A control box of about 20 kg stands on a shelf behind the front frame of an outdoor tool stand, and two posts carry that frame. Measured from the post's foot, which stands on a flat rail, the shelf members meet its inner and rear faces with their tops at 276.25 mm, and the frame's top rail, 50.8 mm high, 31.75 mm deep and cut at 45 degrees, ends flush with the post's outer face at 673.25 mm. At 496.25 mm an M8 bolt runs from front to back through the middle of the post, inside a loose sleeve 12.7 mm across and 31.75 mm long, and clamps the box's ear to the rear face; 400 posts are needed a year.

The top rail's section and the sleeve's length set the post's section: 50.8 x 31.75 mm tube in S235, with a 1.5 mm wall. Strength doesn't decide it, as the box's whole 200 N on one post's 233 mm² is about 1 MPa.

The foot is sawn square and the top is mitred at 45 degrees, so the post is 673.25 mm long on its outer side and 622.45 mm on its inner. The mitre closes both tubes at the corner without a cap.

A 13 mm hole goes through both wide walls for the box's bolt. It gives the 12.7 mm sleeve 0.3 mm of play, so the sleeve still slips in after powder coating. The bolt then clamps on the sleeve, where it would otherwise dent the thin walls. These holes are open during welding, so the post needs no breather of its own.

The part in OpenSCAD (millimetres):

```openscad
// Front upright.

$fn = 96;

TUBE_W = 50.8;
TUBE_T = 31.75;
TUBE_WALL = 1.5;
TUBE_R = 3;
STAND_H = 705;
BOX_BOLT_Z = 528;
SLEEVE_HOLE = 13;
eps = 1;

module rounded_rectangle(width, height, r) {
    offset(r = r)
        square([width - 2 * r, height - 2 * r], center = true);
}

// Tube along z from 0, its width along x; the top is mitred and longest at +x.
module box_tube(length, width = TUBE_W) {
    difference() {
        linear_extrude(height = length + eps)
            difference() {
                rounded_rectangle(width, TUBE_T, TUBE_R);
                rounded_rectangle(width - 2 * TUBE_WALL, TUBE_T - 2 * TUBE_WALL, TUBE_R - TUBE_WALL);
            }
        rotate([90, 0, 0])
            linear_extrude(height = TUBE_T + 2 * eps, center = true)
                polygon([
                    [-width / 2 - 2 * eps, length - width - 2 * eps],
                    [width / 2 + 2 * eps, length + 2 * eps],
                    [-width / 2 - 2 * eps, length + 2 * eps]
                ]);
    }
}

module upright() {
    difference() {
        box_tube(STAND_H - TUBE_T);
        translate([0, 0, BOX_BOLT_Z - TUBE_T])
            rotate([90, 0, 0])
                cylinder(h = TUBE_W, r = SLEEVE_HOLE / 2, center = true);
    }
}

upright();
```
